Design the inner half of a robot's left boot, shin and foot. Datum: the floor below the knee pin, on the seam with the outer half; y rearward, z up, depth toward the other leg. The robot's middle is 57 mm deep; stay within 50.

Inside or attached:
- Drive unit: axle at y 36, z 13; 26 mm wheel, 14 to 20 deep. Its 3.2 mm locating pegs at (40.5, 44.9) and (12.1, 22.8) reach 4 deep. Its motor, 20 by 15 mm, at (21.2, 44.7), ends 28.3 deep, its 2 mm shaft 29.5, and must not back out. Two 0.7 mm leads come down to it from the thigh, past (10, 112), 14.5 deep.
- Toe roller, 16 by 6 mm, at (−53, 8), on a 2 mm pin that reaches 10 deep.
- Knee pin, 3 mm, at (0, 118); the thigh's lug starts 17.3 deep.
- Link pin, 3 mm, at (17, 118), reaching 31.3 deep; the link takes the first 14.5 and swings 8 degrees each way.
- Outer half: 5.2 mm posts for 2.6 by 10 mm screws, at (−38, 16), (54.5, 12.5), (−15.5, 57), (42, 64) and (27, 95). Their joints lie 20, 7, 0, 11 and 0 mm beyond the seam, on the outer half's side; there each post enters this half by 1.2.

The knee sees 35 N fore and aft, and the boot up to 10 N of weight. Yearly need: 100,000.

The motor reaches 28.3 mm deep at ankle height, where a slim shin has no room. I turn this into a feature: a round ankle hub, 38.5 mm deep outside and 33.9 inside at its middle, covers it. A ring-shaped post in the hub stops 0.25 mm behind the motor and keeps it in its socket.

The half is moulded in ABS with a nominal 1.6 mm wall. Over a flat core the ankle hub's rim would miss this: it would be 4.6 mm thick, so it would sink, and cool about eight times as slowly. So the core has a stepped ring there, up to 3 mm high and from 9.6 to 15.7 mm off the hub's centre, which leaves about 1.6 mm. The knee's knuckle would miss it too: below its bore it would be solid, 6 mm wide and 4.7 mm high, and cool as slowly. There the core has a ridge, from the shin's inside up to z 114.7, from y −1.4 to 1.4 and 15.4 mm deep, which leaves about 1.6 mm round it. Posts with 3.4 mm holes take the drive's pegs. The knee's knuckle is 17 mm deep, 0.3 short of the thigh's lug, and is bored 3.15 for a turning pin. The link pin doesn't turn here, so its post has a bore of 3.05 at the bottom and starts 15 mm deep, 0.5 clear of the link. The shin's top is open behind for the link's swing, and the sole for wheel and roller. Five screw wells open on this side, which faces the other leg. The upright grooves in the toe can't leave the mould straight; one slide forms them.

CAD program (CadQuery, mm):

```python
"""Left boot inner. x is the brief's y, y is its z, and depth runs along -z."""

import cadquery as cq
from math import atan2, copysign, cos, hypot, pi, radians, sin, tan

WALL = 1.6
DRAFT = 1.5
LEAST = 0.6
SECTIONS = 16
BOSS_D = 5.2
SOCKET_H = 1.2
WELL_D = 5.6
WELL_FLOOR = 2.8
CLEAR_D = 2.9
RUN = 0.15
LEAD_IN = 0.4
ROOT_R = 0.5
SHUT = 3.5  # the lean of an opening's edge, where the core shuts on the cavity
BOOT_X, THIGH_X = 57, 51  # the seams of boot and thigh
KNEE_Z = 118
LINK_Y = 17
FOOT = [(4.5, -62, 64, 40, 2.6, 0.48), (10, -64.5, 65, 41.2, 2.6, 0.48), (20, -65, 62, 40, 2.55, 0.45), (31, -63, 58, 36, 2.4, 0.4),
        (42, -57, 53, 28, 2.3, 0.35), (50, -48, 42, 18.5, 2.2, 0.32), (54.5, -36, 20, 7, 2.2, 0.32)]
TOE_CAP = [(-80, 0), (80, 0), (80, 22), (46, 22, 4), (40, 13, 3), (-9, 13, 3), (-15, 28, 8), (-46, 48.5), (-80, 48.5)]  # with the welt and the heel cap
TOE_RISE, HEEL_SINK, TOE_STUD = 1.1, 1.4, [(-31, 43, 2), (-18, 38.5, 1), (-16, 41, 1), (-28, 47.5, 2)]
TOE_GROOVES = [(9, 28, 44), (23, 24, 38)]  # from the seam, lower and upper end
SHIN = [(34, -17, 51, 27), (46, -19, 54, 29.5), (62, -17, 54, 30), (74, -15.5, 51, 30), (86, -15.5, 45, 29.8),
        (97, -19.5, 38, 29), (106, -23.5, 33.5, 28.2), (113.2, -22.5, 30.5, 26.5)]
COLLAR = [(104.5, -25.5, 35.3, 29.3), (106.5, -27, 35.6, 30), (109, -26.3, 34.4, 29.5), (113.5, -23.6, 31.4, 27.2)]
ANKLE = (20, 42)
ANKLE_W = 38.5
ANKLE_LENS_D = 16
INSTEP = (-15.5, 57)
KNEE_HUB, KNEE_HUB_R, KNEE_LENS_D, SHIN_TOP = (14.5, KNEE_Z), 9.5, 9, COLLAR[-1][0]
CHEEK_W, KNUCKLE_W = 31, 17
BOOT_SCREWS = [(-38, 16, 20), (54.5, 12.5, 7), (*INSTEP, 0), (42, 64, 11), (27, 95, 0)]  # u, v, how far the joint lies past the parting
KNEE_PIN_D = 3
LINK_FOOT_W = 17
ROLLER, ROLLER_D, ROLLER_W = (-53, 8), 16, 6
SKID = (54, 61, 0.8)  # under the heel, clear of the floor: it catches the robot when it rocks back
AXLE_Y = 36
WHEEL_D = 26
WHEEL_W = 6
WHEEL_IN = 14
BOX_LEAN = 25
MODULE = 0.5
PINION_Z = 10
WHEEL_STEP_Z = 36
AXLE_GEAR_Z = 38
PIN_D = 2
MOTOR_L = 27.3
WHEEL_TRAIN = sum(MODULE * (PINION_Z + z) / 2 for z in (AXLE_GEAR_Z, WHEEL_STEP_Z, WHEEL_STEP_Z))
WHEEL_FLOOR = 1
WHEEL_EARS = [(17.5, 27), (-17.5, 19)]


def turned(profile, at=(0, 0, 0)):
    """A solid of revolution about z from corners (r, h) or (r, h, radius)."""
    solid = cq.Solid.revolve(outline(profile), [], 360, cq.Vector(0, 0, 0), cq.Vector(0, 1, 0))
    return solid.moved(cq.Location(cq.Plane(at, (1, 0, 0), (0, -1, 0))))


def peg(u, v, d, z0, z1, draft=LEAST):
    """A round post or core pin, d across at z0, that narrows toward z1; a negative draft widens it."""
    foot, way, high = cq.Vector(u, v, z0), cq.Vector(0, 0, copysign(1, z1 - z0)), abs(z1 - z0)
    if not draft:
        return cq.Solid.makeCylinder(d / 2, high, foot, way)
    return cq.Solid.makeCone(d / 2, d / 2 - high * tan(radians(draft)), high, foot, way)


def bore(u, v, d, bottom, mouth, land=0.0):
    """A cored hole: d across over `land` from its bottom, then opening with draft toward its mouth."""
    start = bottom + copysign(land, mouth - bottom)
    hole = peg(u, v, d, start, mouth, -LEAST)
    return hole.fuse(peg(u, v, d, bottom, start, 0)) if land else hole


def outline(corners, inset=0.0, z=0.0):
    """A closed wire through corners (u, v) or (u, v, radius), moved inward by inset."""
    spots = [cq.Vector(c[0], c[1], z) for c in corners]
    hand = copysign(1, sum(a.x * b.y - b.x * a.y for a, b in zip(spots, spots[1:] + spots[:1])))
    bends = []
    for k, corner in enumerate(corners):
        come, go = (spots[k] - spots[k - 1]).normalized(), (spots[(k + 1) % len(spots)] - spots[k]).normalized()
        turn = atan2(come.cross(go).z, come.dot(go))
        left = cq.Vector(-come.y - go.y, come.x + go.x, 0).normalized()
        spot = spots[k] + left * (hand * inset / cos(turn / 2))
        if len(corner) > 2 and corner[2]:
            r = max(corner[2] - inset * hand * copysign(1, turn), 0.2)
            run = r * tan(abs(turn) / 2)
            bends.append((spot - come * run, spot + left * copysign(r / cos(turn / 2) - r, turn), spot + go * run))
        else:
            bends.append((spot,))
    edges = []
    for bend, following in zip(bends, bends[1:] + bends[:1]):
        if len(bend) > 1:
            edges.append(cq.Edge.makeThreePointArc(*bend))
        if (following[0] - bend[-1]).Length > 1e-6:
            edges.append(cq.Edge.makeLine(bend[-1], following[0]))
    return cq.Wire.assembleEdges(edges)


def slab(corners, z0, z1, draft=1.0, inset=0.0):
    """An outline at z0, drawn to z1 with draft; a negative draft widens it."""
    return cq.Solid.makeLoft([outline(corners, inset, z0), outline(corners, inset + abs(z1 - z0) * tan(radians(draft)), z1)], True)


def oblong(u0, u1, v0, v1, r=0):
    return [(u0, v0, r), (u1, v0, r), (u1, v1, r), (u0, v1, r)]


def polar(r, angle):
    return r * cos(radians(angle)), r * sin(radians(angle))


def passed(levels, v):
    """How many of the rising levels lie at or below v."""
    return sum(level <= v for level in levels)


def flow(rows, count):
    """Rows at even steps on curves that pass through the given ones and never overshoot them."""
    steps = [hypot(b[0] - a[0], max(abs(q - p) for p, q in zip(a[1:4], b[1:4]))) for a, b in zip(rows, rows[1:])]
    rates = [[(q - p) / h for p, q in zip(a, b)] for a, b, h in zip(rows, rows[1:], steps)]
    slopes = [rates[0], *([2 * p * q / (p + q) if p * q > 0 else 0 for p, q in zip(a, b)] for a, b in zip(rates, rates[1:])), rates[-1]]
    out = []
    for i in range(count):
        s, k = i * sum(steps) / (count - 1), 0
        while k < len(steps) - 1 and s > steps[k]:
            s, k = s - steps[k], k + 1
        t, h = s / steps[k], steps[k]
        out.append([(1 + 2 * t) * (1 - t) ** 2 * a + t * (1 - t) ** 2 * h * p + t * t * (3 - 2 * t) * b + t * t * (t - 1) * h * q
                    for a, b, p, q in zip(rows[k], rows[k + 1], slopes[k], slopes[k + 1])])
    return out


def inset_rows(rows, inset):
    """The rows of the surface that lies `inset` inside the given one (outside, if negative)."""
    fine, way = flow(rows, 200), copysign(1, inset)
    levels, out = [r[0] for r in fine], []

    def row_at(v):
        k = min(max(passed(levels, v), 1), len(fine) - 1)
        share = min(max((v - levels[k - 1]) / (levels[k] - levels[k - 1]), 0), 1)
        return [p + (q - p) * share for p, q in zip(fine[k - 1], fine[k])]

    for k in range(41):
        v = levels[0] + inset + (levels[-1] - levels[0] - 2 * inset) * (1 - cos(k * pi / 40)) / 2
        near = [(row_at(v + along), out_of) for along, out_of in (polar(inset, a) for a in range(10, 171, 5))]
        low, high, top = (way * min(way * (sign * r[i] - d) for r, d in near) for i, sign in ((1, -1), (2, 1), (3, 1)))
        out.append((v, -low, high, top, *row_at(v)[4:]))
    return [r for r in out if r[3] > 0.8 and r[2] - r[1] > 2]


def arch(v, u0, u1, top, full, crest, lean, tilt):
    """A section from the parting over to the parting: full = 2 is an ellipse, 5 nearly square; crest is where it peaks."""
    peak, fine = u0 + (u1 - u0) * crest, []
    for k in range(241):
        c, rise = cos(k * pi / 240), abs(sin(k * pi / 240)) ** (2 / full) if 0 < k < 240 else 0
        half = u1 - peak if c > 0 else peak - u0
        fine.append(cq.Vector(peak + (half - min(lean * top, half / 2) * rise) * copysign(abs(c) ** (2 / full), c), v + tilt * top * rise, top * rise))
    run = [0]
    for a, b in zip(fine, fine[1:]):
        run.append(run[-1] + (b - a).Length)
    points = [fine[0]]
    for k in range(1, 14):
        s = run[-1] * k / 14
        i = passed(run, s) - 1
        points.append(fine[i] + (fine[i + 1] - fine[i]) * ((s - run[i]) / (run[i + 1] - run[i])))
    points.append(fine[-1])
    ways = [cq.Vector(-lean, way * tilt, way).normalized() * (run[-1] / 14) for way in (1, -1)]
    return cq.Edge.makeSpline(points, tangents=ways, parameters=list(range(15)), scale=False)


def body(rows, inset=0.0):
    """Half of a sculpted solid through rows (v, u0, u1, height, fullness, crest), with draft all round."""
    rows = flow(inset_rows(rows, inset) if inset else rows, SECTIONS)
    slope, arches = tan(radians(DRAFT)), []
    for k, row in enumerate(rows):
        a, b = rows[max(k - 1, 0)], rows[min(k + 1, SECTIONS - 1)]
        steep = min(hypot(1, max(abs(b[1] - a[1]), abs(b[2] - a[2])) / (b[0] - a[0])), 3)
        section = arch(*row, slope * steep, slope * (1 - 2 * (row[0] - rows[0][0]) / (rows[-1][0] - rows[0][0])))
        arches.append(cq.Wire.assembleEdges([section]))
    skin = next(face for face in cq.Solid.makeLoft(arches).Faces() if face.geomType() == "BSPLINE")
    edges = sorted(skin.Edges(), key=lambda e: e.positionAt(0.5).z)
    rims, ends = edges[:2], edges[2:]
    chords = [cq.Edge.makeLine(e.startPoint(), e.endPoint()) for e in ends]
    loops = [[*rims, *chords], *([e, c] for e, c in zip(ends, chords))]
    flats = [cq.Face.makeFromWires(cq.Wire.assembleEdges(loop)) for loop in loops]
    return cq.Solid.makeSolid(cq.Shell.makeShell([skin, *flats])).fix()


def height(solid, u, v):
    line = cq.Edge.makeLine(cq.Vector(u, v, -1), cq.Vector(u, v, 99))
    return max(point.Z for point in line.intersect(solid).Vertices())


def across(corners, u0, u1):
    """An outline (v, z), drawn straight along u."""
    solid = cq.Solid.extrudeLinear(outline(corners), [], cq.Vector(0, 0, u1 - u0))
    return solid.moved(cq.Location(cq.Plane((u0, 0, 0), (0, 1, 0), (1, 0, 0))))


def screwed(outside, room, spots):
    """Screw posts with wells for the heads, each with a chamfered socket for the other half's post."""
    r = BOSS_D / 2

    def sleeve(u, v, past, top):
        return peg(u, v, WELL_D + 2.2, -past, top, -LEAST)

    socket = [(0, -1), (r + 0.1 + LEAD_IN, -1), (r + 0.1 + LEAD_IN, 0), (r + 0.1, LEAD_IN), (r + 0.1, SOCKET_H), (0, SOCKET_H)]
    room = room.cut(*(sleeve(u, v, max(past, 1), 60) for u, v, past in spots))
    room = room.fuse(*(turned(socket, (u, v, -past)) for u, v, past in spots))
    outside = outside.fuse(*(sleeve(u, v, past, 0.5) for u, v, past in spots if past))
    wells = [peg(u, v, WELL_D, WELL_FLOOR - past, 60, -LEAST).fuse(peg(u, v, CLEAR_D, 1 - past, 4 - past, 0)) for u, v, past in spots]
    return outside.cut(*wells), room


def leg_rows(rows):
    return [(*row, 2.7, 0.58) for row in rows]


def wheel_box_spot(u, v):
    """Where a point of the wheel gearbox lies in the boot."""
    box = cq.Location(cq.Vector(AXLE_Y, WHEEL_D / 2, 0), cq.Vector(0, 0, 1), BOX_LEAN)
    return (box * cq.Location(cq.Vector(u, v, 0))).toTuple()[0][:2]


def boot_forms():
    """Shin and foot are one moulding; the ankle hub is no joint, but covers the motor's end."""
    shin, collar = leg_rows(SHIN), leg_rows(COLLAR)
    hub, cheek, knuckle = ANKLE_W, CHEEK_W, KNUCKLE_W
    link_side = abs((THIGH_X - (LINK_FOOT_W / 2 + 0.3)) - BOOT_X) + 0.2
    u, r, seat = KNEE_HUB[0], KNEE_HUB_R, ANKLE_LENS_D / 2
    knuckle_side = oblong(-22.5, 3.4, 107, 122.5, 4.2)
    cheek_foot = [(u - 7, 101, 3), (u + 7, 101, 3), (u + r + 0.4, SHIN_TOP + 0.5), (u - r - 0.4, SHIN_TOP + 0.5)]
    ears, motor = [wheel_box_spot(*ear) for ear in WHEEL_EARS], wheel_box_spot(0, WHEEL_TRAIN)

    outside = cq.Workplane(obj=body(FOOT, HEEL_SINK)).union(body(FOOT, -TOE_RISE).intersect(slab(TOE_CAP, -1, 60, 0.8)))
    for w, low, high in TOE_GROOVES:
        outside = outside.cut(across(oblong(low, high, w - 1.7, w + 1.7, 1.6), -80, -30).cut(body(FOOT)))
    outside = (
        outside
        .union(body(FOOT, HEEL_SINK - 1).intersect(slab(TOE_STUD, 5, 60, 0.8)))
        .union(body(shin))
        .union(body(collar))
        .union(turned([(0, 0), (23, 0), (22, hub - 11), (14.5, hub, 1), (seat + 2.5, hub), (seat + 2, hub - 1), (seat, hub - 1),
                       (seat, hub - 3), (0, hub - 3)], (*ANKLE, 0)))
        .union(turned([(0, 0), (8, 0), (7.7, 11.5), (6, 13), (0, 13)], (*INSTEP, 0)))
        .union(slab(oblong(INSTEP[0] - 7.5, INSTEP[0] + 7.5, 45, INSTEP[1]), 0, 12.5))
        .union(slab(knuckle_side, 0, knuckle))
        .union(slab(oblong(*SKID, 7, 1.5), 0, 2))
        .union(slab(cheek_foot, 0, cheek + 2.6, LEAST))
        .union(turned([(0, 0), (r + 0.4, 0), (r, cheek + 3.5), (7.5, cheek + 6), (KNEE_LENS_D / 2, cheek + 6),
                       (KNEE_LENS_D / 2, cheek + 4.2), (0, cheek + 4.2)], (*KNEE_HUB, 0)))
    )

    def window(hem, below):
        half = r + 0.2 + below * tan(radians(SHUT))
        return outline(oblong(u - half, u + half, hem, KNEE_Z + 2 + half), z=cheek - below)

    room = (
        cq.Workplane(obj=body(FOOT, HEEL_SINK + WALL))
        .union(body(FOOT, 2.1 - TOE_RISE).intersect(slab(TOE_CAP, -1, 60, 0.8, inset=WALL)))
        .union(body(shin, WALL))
        # the core rises in steps under the hub's rim, and keeps the wall even
        .union(turned([(0, 0), (21.4, 0), (20.4, hub - 11.5), (13.6, hub - 1.6), (11.5, hub - 1.6), (11.4, hub - 2.6), (9.7, hub - 2.6),
                       (9.6, hub - 4.6), (0, hub - 4.6)], (*ANKLE, 0)))
        .union(slab(oblong(INSTEP[0] - 5.9, INSTEP[0] + 9, 42, INSTEP[1] + 6, 5.5), 0, 10.9))
        .union(slab([knuckle_side[0], (-1.4, 107, 2), (-1.4, 122.5, 2), knuckle_side[3]], 0, knuckle - WALL, inset=WALL))
        .union(slab(oblong(-1.4, 1.4, 108, 114.7, ROOT_R), 0, knuckle - WALL, LEAST))  # hollows the knuckle below its bore
        # the knee's hub stands on a hollow cheek, open above for the link and the wires
        .union(cq.Solid.makeLoft([window(SHIN_TOP - 0.9, cheek), window(SHIN_TOP - 0.65, 10), window(SHIN_TOP - 0.05, 0)], True))
        .union(slab(oblong(u - r - 0.1, u + 5, 108, SHIN_TOP + 1), 0, cheek - 5, LEAST))
        .union(slab([*cheek_foot[:3], (u + r + 0.4, 117), (u - r - 0.4, 117), cheek_foot[3]], 0, cheek, LEAST, inset=WALL))
        .union(peg(*KNEE_HUB, 13.6, 0, cheek + 2.6))
        .union(slab(oblong(LINK_Y - 6, 40, SHIN_TOP - 3.4, 129), 0, link_side, SHUT))
    )
    # posts for the link's pin, the roller's pin and the gearbox, cored down to the wall
    cores = [*(peg(*ear, 3.4, 0, height(room.val(), *ear) - 0.8) for ear in ears), peg(*ROLLER, 1.8, 10, 22)]
    room = (
        room
        .cut(peg(LINK_Y, KNEE_Z, 5.6, link_side, 60, -LEAST))
        .cut(slab(oblong(ROLLER[0] - 2.2, ROLLER[0] + 2.2, 4, ROLLER[1] + 2.2, 2), ROLLER_W / 2 + 0.3, 60, -LEAST))
    )
    for ear in ears:
        room = room.cut(peg(*ear, 5.4, WHEEL_FLOOR + 0.1, 60, -LEAST))
    room = room.cut(peg(*motor, 9, WHEEL_FLOOR + MOTOR_L + 0.25, 60, -LEAST).cut(peg(*motor, 6.6, 20, 61)))  # keeps the motor in its socket
    bores = [bore(LINK_Y, KNEE_Z, KNEE_PIN_D + 0.05, cheek + 1.5, 0), bore(*ROLLER, PIN_D + 0.05, 10.2, 0),
             bore(0, KNEE_Z, KNEE_PIN_D + RUN, knuckle + 0.1, 0, 3)]
    for core in [*bores, *cores]:
        room = room.union(core)
    # openings in the sole
    room = (
        room
        .union(slab(oblong(AXLE_Y - 14.5, AXLE_Y + 14.5, 1, 10), 0, WHEEL_IN + WHEEL_W + 1.5, 3))
        .union(slab(oblong(ROLLER[0] - ROLLER_D / 2 - 0.8, ROLLER[0] + ROLLER_D / 2 + 0.8, 1, 14), 0, ROLLER_W / 2 + 0.25, SHUT))
    )
    return screwed(outside.val(), room.val(), BOOT_SCREWS)


outside, room = boot_forms()
result = cq.Workplane(obj=outside).cut(room).mirror("XY")
```
